Each robot carries three of these trays, which makes 900 a year. They hold dishes on their way to restaurant tables.

Datum: the tower's axis, on the flat metal shelf that the tray lies on; front toward −y.

- The shelf supports it out to radius 224, to a straight front edge at y −191 and back to y 33.
- Two pillars pass it, 38.4° to each side of the front. Each begins at radius 203, where it is 28 wide, and widens to 55.
- Cables hang behind, from y 36.
- A loose mat lies in it: 306 wide, from y −185 to 27, with a lip 8 high.
- Transfer tape sticks the tray to the shelf.
- Load: 10 kg of dishes, some hot.
- Dishes 70 mm high slide in from the front. The next shelf's underside is 93 mm above the datum.
- Spills must not reach the electronics below. Wiped daily.

The shelf carries the 10 kg, so the tray only has to be a tight, smooth pan. Vacuum forming gives that in one piece from 3 mm ABS. Only the rim is trimmed. There is no hole anywhere, so a spill stays in.

The outline fills the shelf: radius 224, flat in front at y −191, straight behind at y 33. Two notches go round the pillars with 2 mm to spare at their backs, and so the pillars keep the tray from sliding out. The tape keeps it from sliding back onto the cables, 3 mm behind it.

The rim is 12 high. The floor is at most 2.7 thick and the mat's lip 8, so the rim stands a little above the lip and hides it. It leaves 93 − 12 = 81 mm for a dish of 70.

Forming in a hollow tool asks for draft and round corners. The sides lean 5°, the corners in plan have 8 mm radii and the bottom edge 6 mm. These also wipe clean: inside, where the cloth goes, the bottom edge keeps 6 − 2.7 = 3.3 mm, where 4 mm outside would leave only 1.3 mm. Hot dishes stand on the mat, not on the ABS.

The part in build123d (millimetres):

```python
"""Tray."""

import functools
import math
from build123d import *

def around(azimuth, r, across=0):
    """A place in plan, r from the axis and across to the left of that line, looking outward. Azimuth 0 is the front, 90 is +x."""
    a = math.radians(azimuth)
    return (r * math.sin(a) + across * math.cos(a), -r * math.cos(a) + across * math.sin(a))


TRAY_WALL = 2.7
TOWER_R, TOWER_FRONT = 225, 192
PILLAR_AZIMUTH = 38.4
PILLAR_BACK_R, PILLAR_BACK_W, PILLAR_LAND = 203, 28, (26, 219)
SHELF_R = 224
SHELF_BACK = 33
TRAY_H, TRAY_DRAFT, TRAY_CORNER, TRAY_EDGE = 12, 5, 8, 6  # the edge keeps 3.3 inside, to wipe clean


def shelf_outline(notch_r, corner):
    """The shelf's outline, notched round the pillars as deep as the radius notch_r."""
    notch = [(PILLAR_BACK_W / 2 + 5, notch_r), (PILLAR_LAND[0] + 8, TOWER_R + 5)]
    with BuildSketch() as outline:
        Circle(SHELF_R)
        with Locations((0, SHELF_BACK)):
            Rectangle(2 * TOWER_R, SHELF_BACK + TOWER_FRONT - (TOWER_R - SHELF_R), align=(Align.CENTER, Align.MAX), mode=Mode.INTERSECT)
        for s in (1, -1):
            Polygon(*[around(s * PILLAR_AZIMUTH, r, k * u) for k in (1, -1) for u, r in notch[::-k]][::-1], align=None, mode=Mode.SUBTRACT)
        fillet([v for v in outline.vertices() if abs(v.Y) > 1], corner)
    return outline.sketch


@functools.cache
def tray_body(inset=0):
    with BuildPart() as body:
        with BuildSketch(Plane.XY.offset(TRAY_H)):
            add(shelf_outline(PILLAR_BACK_R - 2, TRAY_CORNER))
            if inset:
                offset(amount=-inset)
        extrude(amount=inset - TRAY_H, taper=TRAY_DRAFT)
        fillet(body.edges().group_by(Axis.Z)[0], TRAY_EDGE - inset)
    return body.part


with BuildPart() as tray:
    add(tray_body())
    add(tray_body(TRAY_WALL), mode=Mode.SUBTRACT)

result = tray.part
```
